In the robot's wrist, two parallel shafts bring the drive out of an oil-filled gear room into a dry belt room. One removable part must hold both, so that the gears can be set on the bench.

Datum: the floor between the rooms, midway between the shafts. The shafts stand square to the floor, 30 mm to either side. The part enters through two joined openings, 58 and 48 mm across, with a 48 mm wide way between them. Round the openings a 0.5 mm card gasket keeps the oil in. It lies in a recess of the same depth, so the part seats level with the floor. Each shaft has two ball bearings, 28 mm outside and 8 mm wide. The inner one ends 56 mm below the floor, and the outer one ends 7 mm above it. Each also has a 16 × 24 × 7 mm lip seal. A belt's edge passes 11 mm above the floor.

Gear forces reach about 250 N, and each belt pulls with up to 300 N, at 4,500 rpm. The gears' mesh depends on where this part sits. Build rate: 800 a year.

A flange on the floor with one oblong body below it holds both shafts, so their spacing comes from one piece. The body is 100 × 42 mm at the flange and clears the 48 mm way by 3 mm a side. Draft leaves about 4.5 mm of wall at the thinnest place round the inner bearings.

It is cast solid in A356, because the outline is simple and the bores are machined anyway. They are cut from both sides.

The inner bearing is pressed in and locates its shaft. The outer one slides in a bore 9.4 mm deep, which leaves 1.4 mm for a wave washer, so heat can't jam the pair. The seal sits behind the inner bearing, where oil reaches it.

The flange is 7 mm thick. Six M6 screws hold it, and their heads are sunk 2 mm. With low heads they stand 9 mm above the floor and clear the belt by 2 mm. Two 6 mm dowel holes put the carrier back in the same place after service.

The model, in build123d:

```python
"""Bevel carrier, in the wrist's coordinates: the datum on the floor, midway between the shafts, is x = -855, y = -98, z = 0, and the belt room lies toward -y."""

import math
from typing import NamedTuple
from build123d import *

UP = (0, 0, 1)
NEAR = (0, -1, 0)
FAR = (0, 1, 0)
REAR = (1, 0, 0)
FLIP = Rot(180, 0, 0)
STOCK = 3  # machining stock on castings
DRAFT = 2
LEAD = 0.5  # lead-in chamfer of seats, spigots and shaft ends
SNUG, FLOAT_FIT = 0.01, 0.015  # interference of bearing rings; play of one that floats
PITCH = {3: 0.5, 4: 0.7, 5: 0.8, 6: 1, 8: 1.25, 10: 1.5, 11: 1, 12: 1.75, 16: 2, 18: 1.5, 20: 1.5, 9.73: 0.907, 13.16: 1.337}
CLEAR = {3: 3.4, 4: 4.5, 5: 5.5, 6: 6.6, 8: 9, 10: 11, 12: 13.5, 16: 17.5}  # ISO 273 medium
SPOT = {4: 8, 5: 10, 6: 11, 8: 15, 10: 18, 12: 20, 16: 26}  # DIN 974 counterbores


def spot(point, out, x_dir=None):
    """A place on a face, with z pointing out of the metal."""
    return Plane(origin=point, x_dir=x_dir or (UP if abs(out[0]) > 0.99 else REAR), z_dir=out).location


def lift(z, turn=0):
    return Pos(0, 0, z) * Rot(0, 0, turn)


def way(at, sign=1):
    """The direction of a place's z axis."""
    return tuple(round(sign * k, 6) + 0.0 for k in at.z_axis.direction)


def polar(r, angle, centre=(0, 0)):
    return centre[0] + r * math.cos(math.radians(angle)), centre[1] + r * math.sin(math.radians(angle))


def grid(place, points):
    return [place * Pos(*p) for p in points]


def corners(w, h, centre=(0, 0)):
    return [(centre[0] + i * w / 2, centre[1] + j * h / 2) for i, j in ((-1, -1), (1, -1), (1, 1), (-1, 1))]


class Seat(NamedTuple):
    """A machined round face, or a bore of that depth under it; fit: a fitted bore with a lead-in, H7 except where a bearing is pressed in."""
    name: str
    at: Location
    d: float
    depth: float = 0
    cored: float = 0
    above: float = 0
    fit: bool = False


class Pad(NamedTuple):
    """A machined flat that reaches r beyond a convex outline; a rim only follows the outline."""
    name: str
    at: Location
    outline: list
    r: float
    above: float = STOCK + 1
    rim: bool = False


class Holes(NamedTuple):
    """Holes of d, or threads of d over the length thread; head: a counterbore that stands above the face; pointed: they end in the drill's cone."""
    name: str
    at: list
    d: float
    depth: float
    thread: float = 0
    head: float = 0
    above: float = 0
    reamed: bool = False
    pointed: bool = False


def tap_drill(d):
    return round((d - PITCH[d]) * 20) / 20


FOREARM = 1035
WRIST_SEAL = {"Tube seal": (32, 42, 7), "Drive shaft seal": (12, 19, 5), "Cross shaft seal": (16, 24, 7), "Axis shaft seal": (16, 28, 7)}


def bearing_seat(size):
    return BEARING[size][1] - SNUG, BEARING[size][2]


SPAN = {"A5": 210, "A6": 150}
BEARING = {"6801": (12, 21, 5), "6001": (12, 28, 8), "6001 2RS": (12, 28, 8), "6004": (20, 42, 12), "6806": (30, 42, 7)}
CHEEK_FLOOR = -98
BEVEL = {"large": (36, 21, 42), "small": (26, 14, 32)}  # teeth; front face, and the seat behind its shim, from the apex
APEX = {axis: -FOREARM + SPAN[axis] for axis in ("A5", "A6")}
FLOOR_FACE = spot((0, CHEEK_FLOOR, 0), NEAR)
CARRIER_SCREWS = [(x, side * z) for side in (1, -1) for x, z in ((-822, 38), (-864, 40), (-905, 38))]
CARRIER_PINS = [(-844, 41), (-884, -41)]
CARRIER_FLANGE = 7
CARRIER_OUTLINE = [(-797, -13), (-797, 13), (-820, 38), (-836, 42), (-909, 42), (-909, -42), (-836, -42), (-820, -38)]
APEX_MID = sum(APEX.values()) / 2
CARRIER_TOP, CARRIER_END, CARRIER_SEAL = FLOOR_FACE * lift(CARRIER_FLANGE), spot((0, -BEVEL["large"][2], 0), FAR), 17
CARRIER_SUNK = 2  # the A5 belt passes over the heads of the carrier's screws
CARRIER_HEADS = grid(CARRIER_TOP * lift(-CARRIER_SUNK), CARRIER_SCREWS)
WAVE_WASHER = (27.6, 23, 0.3, 1.4)  # outside, bore, strip, fitted height
CARRIER_CUTS = [Pad("outer face", CARRIER_TOP, CARRIER_OUTLINE, 12), Pad("inner face", CARRIER_END, corners(70, 10, (APEX_MID, 0)), 26),
                *(Seat("fixed bearing bore", CARRIER_END * Pos(x, 0), *bearing_seat("6001"), 24, fit=True) for x in APEX.values()),
                *(Seat("floating bearing bore", CARRIER_TOP * Pos(x, 0), BEARING["6001"][1] + FLOAT_FIT, BEARING["6001"][2] + WAVE_WASHER[3], 24, fit=True) for x in APEX.values()),
                *(Seat("seal bore", CARRIER_END * Pos(x, 0, -BEARING["6001"][2]), WRIST_SEAL["Cross shaft seal"][1], CARRIER_SEAL - BEARING["6001"][2], fit=True) for x in APEX.values()),
                Holes("shaft ways", [CARRIER_TOP * Pos(x, 0) for x in APEX.values()], 20, 68),
                Holes("screw holes", CARRIER_HEADS, CLEAR[6], CARRIER_FLANGE + STOCK + 1 - CARRIER_SUNK, head=SPOT[6], above=CARRIER_SUNK),
                Holes("dowel holes", grid(CARRIER_TOP, CARRIER_PINS), 6, CARRIER_FLANGE + STOCK + 1, reamed=True),
                Pad("flange seat", FLOOR_FACE * FLIP, [polar(40.6, 45 * k - 67.5, (APEX["A5" if k < 4 else "A6"], 0)) for k in range(8)], 16.5, rim=True)]


def rounded(points, r, at=Location()):
    """A convex outline grown by r."""
    with BuildSketch(Plane(at)) as sketch:
        turning = sum(a[0] * b[1] - b[0] * a[1] for a, b in zip(points, points[1:] + points[:1]))
        Polygon(*(points if turning > 0 else points[::-1]), align=None)
        offset(amount=r)
    return sketch.sketch


def outline(points, at=Location(), r=0, where=None):
    """A polygon, with all its corners, or those listed, rounded by r; or each by its own."""
    with BuildSketch(Plane(at)) as sketch:
        turning = sum(a[0] * b[1] - b[0] * a[1] for a, b in zip(points, points[1:] + points[:1]))
        Polygon(*(points if turning > 0 else points[::-1]), align=None)
        if isinstance(r, list):
            for corner, radius in zip(points, r):
                fillet(sketch.vertices().sort_by_distance(corner)[0], radius)
        elif r:
            fillet([v for v in sketch.vertices() if where is None or any(math.dist((v.X, v.Y), points[k]) < 1e-4 for k in where)], r)
    return sketch.sketch


def spin(points, at=Location(), r=0, where=None, mode=Mode.ADD):
    """Revolves the half section (radius, z) about the z axis of at."""
    revolve(outline(points, at * Plane.XZ.location, r, where), Axis(at.position, at.z_axis.direction), mode=mode)


def machine(cuts):
    """Cuts faces, bores and holes into the part that is being built."""
    sides = {}
    for cut in cuts:
        with BuildPart() as tool:
            if isinstance(cut, Seat):
                r, top = cut.d / 2, cut.above or 0.5
                inner = max(cut.cored / 2 - 1, 0) if not cut.depth else 0
                mouth = [(r, -LEAD), (r + LEAD + top, top)] if cut.fit and not cut.above else [(r, top)]
                spin([(inner, -cut.depth), (r, -cut.depth), *mouth, (inner, top)])
            elif isinstance(cut, Pad):
                flat = rounded(cut.outline, cut.r)
                extrude(flat - rounded(cut.outline, -cut.r) if cut.rim else flat, cut.above, dir=UP)
            else:
                steps = [(tap_drill(cut.d), -cut.depth, -cut.thread), (cut.d, -cut.thread, 0)] if cut.thread else [(cut.d, -cut.depth, 0)] if cut.d else []
                steps += [(cut.head, 0, cut.above)] if cut.head else []
                spin([(0, -cut.depth - 0.3 * steps[0][0] * cut.pointed), *((d / 2, z) for d, low, high in steps for z in (low, high)), (0, steps[-1][2])])
        for at in cut.at if isinstance(cut, Holes) else [cut.at]:
            sides.setdefault(way(at), []).append(at * tool.solid())
    for tools in sides.values():
        add(tools, mode=Mode.SUBTRACT)


def bevel_carrier_outer():
    with BuildPart() as carrier:
        extrude(rounded([(x, -z) for x, z in CARRIER_OUTLINE], 7.5, CARRIER_TOP * lift(STOCK) * FLIP), CARRIER_FLANGE + 2 * STOCK, taper=DRAFT)
        body = outline(corners(APEX["A5"] - APEX["A6"] + 40, 42), FLOOR_FACE * FLIP * Pos(APEX_MID, 0), 20)
        extrude(body, -CHEEK_FLOOR - BEVEL["large"][2] + STOCK, taper=1.5)
    return carrier.part


with BuildPart() as carrier:
    add(bevel_carrier_outer())
    machine(CARRIER_CUTS)

result = carrier.part
```
